- Carrier on a drone's front face for the wing-sweep drive and two spring-opened fins. The wings fold in beneath them.
- Datum: body axis and ground; the body face is y -46, from z 254 to 679.
- Wing planes start at y -53.2 and lean 5 degrees away from the body as they run outward. Wings are up to 7.6 thick; folded, they begin 7.5 from the middle.
- Wing pivots: 27 out, z 639, in a plate pack from z 611 to 671.5.
- Screw cage: 14 wide, z 544 to 603.5, screws at z 556 and 590. Gear motor: 12 across, face at z 524, axis y -67.3. The crosshead hits its end stops with 140 N.
- Fins: pivots 24 out, z 414, seats 9.25 above the wing plane; swing 55 degrees; lift 4 N each.
- Outer cover: screws on x 0 at z 330.5, 452 and 666.5.
- Crosshead: 14 long, its middle runs from z 563.3 to 591.6. Two limit switches stand 29 out on the right, at z 551 and 604.
- Encoder board: 17 x 28, on the body's side of the right wing pivot.
- M4 ball plungers above the fins' pivots hold the fins folded.
- Cables pass into the body on x 0 at z 385 and 466. Below z 323 the body is a tail module, which slides in under this part.
- 60 a year.

Floor, deck, motor wall, fin bosses and stops all have to stand in fixed places round a leaning slot. At 60 a year one sintered PA12 piece does this without tooling. It is over 420 long, so it lies on the bed's diagonal.

The deck's underside lies 4.05 above the wing plane, 0.25 clear of the 7.6 wings. A web 11 wide joins the 1.0 floor to the 1.2 deck and leaves 2 beside the folded wings. It is hollow, with walls of 1.

Fin lift would bend a deck this thin. Two ribs of 1.6 therefore cross from rim to rim above and below the pivots, and a third beside each pivot joins them. Long curved lugs take the blow of the opening fins.

Solid blocks stop the crosshead. Posts carry the clamping of the cage and cover screws. The two lower cover screws pass slots of 3.4 x 4.8, since long prints shrink unevenly.

The model, in CadQuery:

```python
"""Spine base. Floor and deck with the slot for the wings between them, joined by a hollow web.

Drawn from the brief's datum. The result is then laid out for printing: the point x 0, y -53.2, z 466.5 becomes its origin, and it is turned 45 degrees about x.
"""

import math
import cadquery as cq

JOINT_Z = 323
DEPTH = 46  # half depth
SHELL_FLOAT = 1.4  # the far screws of the long covers stand in slots, this much longer than wide, which take the prints' shrinkage
KEEL_X = 24
BATTERY_Z = 447.5
WING_Y, DIHEDRAL, KINK = -53.2, 5, 6
SPINE_TOP = 679
SPINE_END = 254
COVER_W = (34.2, 38.2)
BASE_W = (36.8, 41)
COVER_WALL = 0.8
SLOT_N, DECK_N, WEB = 4.05, 5.25, 5.5  # half height of the wing slot, top of the deck, half width of the web between the folded wings
EAR_Z, EAR_X, LUG_X, LUG_Z = 466, 45, 23, 242
AERIAL_Z, SPINE_PORT_Z = 385, 466  # cable ways
PIVOT_U, PIVOT_Z, SWEEP = 27, 639, 44
PIN_D = 8
SHOULDER_L = 2.5
PLATE_T = 2
INNER_T = 3
PLATE_N, BED_N = SLOT_N + PLATE_T, SLOT_N + INNER_T
PLATE_Z0 = 611
PLATE_Z1 = 671.5
POST_Z1 = 666.5
LEVER = 20
LINK = 62
CROSS_U = 18
CROSS_L = 14
SHEET_T = 2.5  # the screw cage's sheet
SCREW_Y, CAGE_Y, CAGE_Z0, CAGE_Z1, CAGE_W, CAGE_HOLES = -67.3, -55.8, 544, 603.5, 14, (556, 590)
GEAR_MOTOR_Z = 524
GEAR_MOTOR_HOLES = 9.5
SWITCH_U = 29
SWITCH_FREE = 6.6
SWITCH_PRESS = 1.2
SWITCH_HOLES = 6.5
SWITCH_PEG = 1.8
ENCODER = (17, 28, 1)
ENCODER_GAP = 4
FIN_U = 24
FIN_Z = 414
FIN_N = 9.5
FIN_T = 2
FIN_R = 18.4
FIN_STOP_R = 14
FIN_STOP_D = 4
FIN_STOP_ARC = 40
COIL_R = 7
COIL_WIRE = 0.9
COIL_LEG = 8
FIN_BOSS_D, FIN_RIB_T, FIN_RIB_Z, FIN_RIB_U = 11.5, 1.6, (-13.5, 10), -9.5  # the springs' arbors, and the ribs round them, from the fins' pivots
Y, Z = cq.Vector(0, 1, 0), cq.Vector(0, 0, 1)
SIDES = (1, -1)


def sin(angle):
    return math.sin(math.radians(angle))


def cos(angle):
    return math.cos(math.radians(angle))


def polar(radius, angle):
    return radius * cos(angle), radius * sin(angle)


def seat(point, up, along=None):
    """The place of a screw or pin whose head points up."""
    return cq.Location(cq.Plane(origin=point, xDir=along, normal=up))


def normal(side):
    return cq.Vector(-side * sin(DIHEDRAL), -cos(DIHEDRAL), 0)


def spot(side, u, z, n, turn=0):
    """A place on the wing plane of that side: z is its normal, x points outward, raised by turn."""
    out = cq.Vector(side * cos(DIHEDRAL), -sin(DIHEDRAL), 0)
    origin = cq.Vector(side * KINK, WING_Y, z) + out * (u - KINK) + normal(side) * n
    return seat(origin, normal(side), out * cos(turn) + Z * sin(turn))


def surface(side, u, z, n):
    """The place of a wing or fin: the left one is the right one turned over."""
    return spot(side, u, z, n) * cq.Location((0, 0, 0), (1, 0, 0), 90 - 90 * side)


def cross_z(sweep):
    """Where the crosshead stands at that sweep."""
    du, dz = polar(LEVER, 180 + SWEEP - sweep)
    return PIVOT_Z + dz - math.sqrt(LINK ** 2 - (CROSS_U - PIVOT_U - du) ** 2)


FRONT = -DEPTH
CAGE_SCREWS = [seat((0, CAGE_Y - SHEET_T + 16, z), Y) for z in CAGE_HOLES]
POST_Y, COVER_GRIP = WING_Y - PLATE_N, 16
COVER_HOLES = (POST_Z1, BATTERY_Z + 4.5, 330.5)  # the screws' heads lie inside the body
GEAR_MOTOR_SCREWS = [seat((s * GEAR_MOTOR_HOLES / 2, SCREW_Y, GEAR_MOTOR_Z + 2), Z) for s in SIDES]
ENCODER_AT = spot(1, PIVOT_U, PIVOT_Z, -BED_N - ENCODER_GAP - ENCODER[2])
SWITCHES = [spot(1, SWITCH_U, cross_z(sweep) + way * (CROSS_L / 2 + SWITCH_FREE - SWITCH_PRESS), DECK_N, 90 + 90 * way) for sweep, way in ((0, -1), (90, 1))]
FIN_SEAT_N = FIN_N - (SHOULDER_L - FIN_T) / 2
FIN_PIVOTS = [spot(s, FIN_U, FIN_Z, FIN_SEAT_N) for s in SIDES]
FIN_PLUNGERS = [seat(spot(s, FIN_U, FIN_Z + FIN_R + 0.1, FIN_N + FIN_T / 2).toTuple()[0], -Z) for s in SIDES]
FIN_INSERTS = [place * cq.Location((0, 0, -9.2), (1, 0, 0), 180) for place in FIN_PLUNGERS]
PLUNGER_M4 = (4, 9, 2.5, 0.8, 0.6, 0.7)


def block(xs, ys, zs, at=(cq.Location(),)):
    """A box between two x, two y and two z, at each place."""
    corner = cq.Location((min(xs), min(ys), min(zs)))
    return (
        cq.Workplane()
        .pushPoints([place * corner for place in at])
        .box(abs(xs[1] - xs[0]), abs(ys[1] - ys[0]), abs(zs[1] - zs[0]), centered=False, combine=False)
    )


def pegs(places, d, depth):
    """Cylinders under each place, or on it if the depth is negative."""
    return (
        cq.Workplane()
        .pushPoints([place * cq.Location((0, 0, -max(depth, 0))) for place in places])
        .cylinder(abs(depth), d / 2, centered=(True, True, False), combine=False)
    )


def cut_outs(ys, *windows, radius=4):
    """Lightening windows (x0, x1, z0, z1) between two y."""
    return cq.Workplane().newObject(
        [block((x0, x1), ys, (z0, z1)).edges("|Y").fillet(radius).val() for x0, x1, z0, z1 in windows]
    )


def layer(n0, n1, zs, half=60):
    """The space between two heights over the wing planes."""
    def line(n):
        knee = KINK - n * math.tan(math.radians(DIHEDRAL / 2))
        edge = WING_Y - n - (half - knee) * math.tan(math.radians(DIHEDRAL))
        return [(-half, edge), (-knee, WING_Y - n), (knee, WING_Y - n), (half, edge)]
    return (
        cq.Workplane("XY", origin=(0, 0, zs[0]))
        .polyline(line(n1) + line(n0)[::-1])
        .close()
        .extrude(zs[1] - zs[0])
    )


def spine_width(widths, z):
    return widths[0] + (widths[1] - widths[0]) * (z - SPINE_END) / (SPINE_TOP - SPINE_END)


def spine_plate(widths, y, depth, inset=0, z0=SPINE_END, z1=SPINE_TOP):
    """The spine's outline between two z, extruded outward from y."""
    outline = [(s * (spine_width(widths, z) - inset), z) for s, z in ((-1, z0), (1, z0), (1, z1), (-1, z1))]
    return cq.Workplane("XZ", origin=(0, y, 0)).polyline(outline).close().extrude(depth)


start, end, deck_y = SPINE_END + 4, CAGE_Z1 + 1.5, WING_Y - DECK_N + 0.5
bed = (PLATE_Z0 - 0.4, PLATE_Z1 + 0.4)

deck = (
    layer(SLOT_N, DECK_N, (start, end))
    .union(layer(SLOT_N, FIN_N - 0.6, (start, FIN_Z + FIN_R - 2)))  # a rim under the fins
    .cut(layer(DECK_N, 20, (start + 1.2, end)).intersect(spine_plate(COVER_W, -50, 30, COVER_WALL + 1.9)))
)
for z in FIN_RIB_Z:  # two ribs from rim to rim carry the fins' lift across the spine, and back their heels
    deck = deck.union(layer(SLOT_N, FIN_SEAT_N, (FIN_Z + z - FIN_RIB_T / 2, FIN_Z + z + FIN_RIB_T / 2)))
for s in SIDES:  # and one joins them beside each pivot
    deck = deck.union(block((-FIN_RIB_T / 2, FIN_RIB_T / 2), [s * z for z in FIN_RIB_Z], (DECK_N - 0.5, FIN_SEAT_N), [spot(s, FIN_U + FIN_RIB_U, FIN_Z, 0)]))
deck = (
    deck.intersect(spine_plate(COVER_W, -50, 20, COVER_WALL + 0.9))
    .cut(cut_outs((-50, -70), *[(s * 8, s * 28, z0, z1) for s in SIDES for z0, z1 in ((266, 326), (331, 397), (448, 490), (495, 536))], *[(s * 11, s * 30, 560, 594) for s in SIDES]))
)
for s in SIDES:  # the wings pass here when they are fitted
    deck = deck.cut(block((s * 33.3, s * 60), (-50, -70), (end - 7, end + 1)))

# with the bed of the pivot plates
nose = (
    spine_plate(BASE_W, FRONT, 16, z0=end)
    .edges("|Y and >Z")
    .fillet(7)
    .cut(layer(SLOT_N, 20, (end, SPINE_TOP)))
    .cut(layer(-PLATE_N, 20, (end, PIVOT_Z + 22)))
    .cut(
        layer(-PLATE_N, 20, (PIVOT_Z, SPINE_TOP))
        .intersect(cut_outs((FRONT, FRONT - 20), (2 - BASE_W[1], BASE_W[1] - 2, SPINE_TOP - 41.5, SPINE_TOP - 1.5), radius=5.5))
    )
    .cut(layer(-BED_N, 0, bed, PIVOT_U + 10))
    .cut(block((-KEEL_X, KEEL_X), (FRONT + 1, WING_Y), bed))  # pads on the body reach through to the plate pack
)

# it takes the blow of the opening fin along its length
low, high = DECK_N - 0.5, FIN_N + FIN_T
inner, outer = FIN_STOP_R - FIN_STOP_D / 2, FIN_STOP_R + FIN_STOP_D / 2
tip_r, tip_angle = math.hypot(FIN_STOP_R, FIN_STOP_D / 2), math.degrees(math.atan2(FIN_STOP_D / 2, FIN_STOP_R))
stop = (
    cq.Workplane()
    .moveTo(*polar(outer, 180))
    .threePointArc(polar(outer, 180 + FIN_STOP_ARC / 2), polar(outer, 180 + FIN_STOP_ARC))
    .threePointArc(polar(tip_r, 180 + FIN_STOP_ARC + tip_angle), polar(inner, 180 + FIN_STOP_ARC))
    .threePointArc(polar(inner, 180 + FIN_STOP_ARC / 2), polar(inner, 180))
    .threePointArc(polar(tip_r, 180 - tip_angle), polar(outer, 180))
    .close()
    .extrude((high - low) / 2, both=True)
)
stops = cq.Workplane().newObject([stop.val().moved(surface(s, FIN_U, FIN_Z, (low + high) / 2)) for s in SIDES])

ears = (
    cq.Workplane("XZ", origin=(0, FRONT, 0))
    .pushPoints([(s * (EAR_X - 4.5), EAR_Z) for s in SIDES])
    .slot2D(22, 9, 90)
    .pushPoints([(s * LUG_X, LUG_Z + 9) for s in SIDES])
    .slot2D(18, 6, 90)
    .extrude(3.6)
)

# round at the height that locates the cover, and drawn out along the body elsewhere
cover_holes = (
    cq.Workplane("XZ", origin=(0, POST_Y + COVER_GRIP, 0))
    .pushPoints([(0, COVER_HOLES[0])])
    .circle(3.4 / 2)
    .pushPoints([(0, z) for z in COVER_HOLES[1:]])
    .slot2D(SHELL_FLOAT + 3.4, 3.4, 90)
    .extrude(20)
)

base = (
    spine_plate(BASE_W, FRONT, 1, z1=end)
    .cut(cut_outs((FRONT, FRONT - 1), *[(s * 8, s * 30, z, z + 62) for s in SIDES for z in range(265, 590, 67)]))
    .union(nose)
    .union(deck)
    .union(ears)
    .union(block((-WEB, WEB), (FRONT, deck_y), (start, end)))
    .cut(block((1 - WEB, WEB - 1), (FRONT, CAGE_Y + 1.1), (start + 1.2, end - 1.2)))
    .union(pegs([seat((0, FRONT, z), Y) for z in COVER_HOLES[1:]], 9.6, FRONT - POST_Y))
    .union(pegs([seat((0, FRONT, z), Y) for z in CAGE_HOLES], 9.6, FRONT - CAGE_Y))
    .union(block((-CAGE_W / 2 - 1.4, CAGE_W / 2 + 1.4), (CAGE_Y + 1.1, deck_y), (CAGE_Z0 - 1.4, end)))  # trough of the screw cage
    # the gear motor's wall and its gussets
    .union(block((-8.5, 8.5), (deck_y, SCREW_Y - 6.5), (GEAR_MOTOR_Z, GEAR_MOTOR_Z + 2)))
    .union(block((-0.75, 0.75), (deck_y, SCREW_Y), (GEAR_MOTOR_Z - 10, GEAR_MOTOR_Z), [cq.Location((s * 7.75, 0, 0)) for s in SIDES]))
    .union(pegs([switch * cq.Location((s * SWITCH_HOLES / 2, 0, -0.5)) for switch in SWITCHES for s in SIDES], SWITCH_PEG, -5))
    # the crosshead's stops
    .union(block((-3, 3), (-1.5, 1.5), (DECK_N - 0.5, DECK_N + 3.3), [spot(s, 13, cross_z(sweep) + way * (CROSS_L / 2 + 1.52), 0) for s in SIDES for sweep, way in ((0, -1), (90, 1))]))
    # pivots, stops, spring posts and detent blocks of the fins
    .union(pegs(FIN_PIVOTS, FIN_BOSS_D, FIN_SEAT_N - DECK_N + 0.5))
    .union(stops)
    .union(pegs([spot(s, FIN_U + COIL_R + COIL_WIRE / 2 + 1.5, FIN_Z + COIL_LEG - 1.5, DECK_N + 2.5) for s in SIDES], 3, 3))
    .union(block((-4.5, 4.5), (0, 9), (DECK_N - 0.5, FIN_N + FIN_T / 2 + 4.5), [spot(1, FIN_U, FIN_Z + FIN_R + 0.3, 0), spot(-1, FIN_U, FIN_Z + FIN_R + 0.3, 0, 180)]))
)
base = (
    base.cut(block((-CAGE_W / 2 - 0.2, CAGE_W / 2 + 0.2), (CAGE_Y, -70), (CAGE_Z0 - 0.2, end)))
    .cut(pegs(GEAR_MOTOR_SCREWS, 2.3, 2))
    .cut(pegs([cq.Location((0, SCREW_Y, GEAR_MOTOR_Z + 2))], 5.1, 2))
    .cut(pegs(FIN_PIVOTS, 4, 7))
    .cut(pegs(FIN_PLUNGERS, PLUNGER_M4[0] + 0.3, 10))
    .cut(pegs(FIN_INSERTS, 5, 5))
    .cut(cover_holes)
    .cut(pegs(CAGE_SCREWS, 2.9, 20))
    .cut(pegs([spot(s, PIVOT_U, PIVOT_Z, 0) for s in SIDES], PIN_D + 3, 12))
    .cut(block((-ENCODER[0] / 2 - 1, ENCODER[0] / 2 + 1), (-ENCODER[1] / 2 - 1, ENCODER[1] / 2 + 1), (-2, 8), [ENCODER_AT]))
    .cut(pegs([seat((0, FRONT, z), Y) for z in (SPINE_PORT_Z, AERIAL_Z)], 7, 16))
    .cut(block((-60, 60), (FRONT - 0.2, FRONT + 1), (SPINE_END - 1, JOINT_Z)))  # the tail module slides in under the spine
)

result = base.translate((0, -WING_Y, -(SPINE_TOP + SPINE_END) / 2)).rotate((0, 0, 0), (1, 0, 0), 45)
```
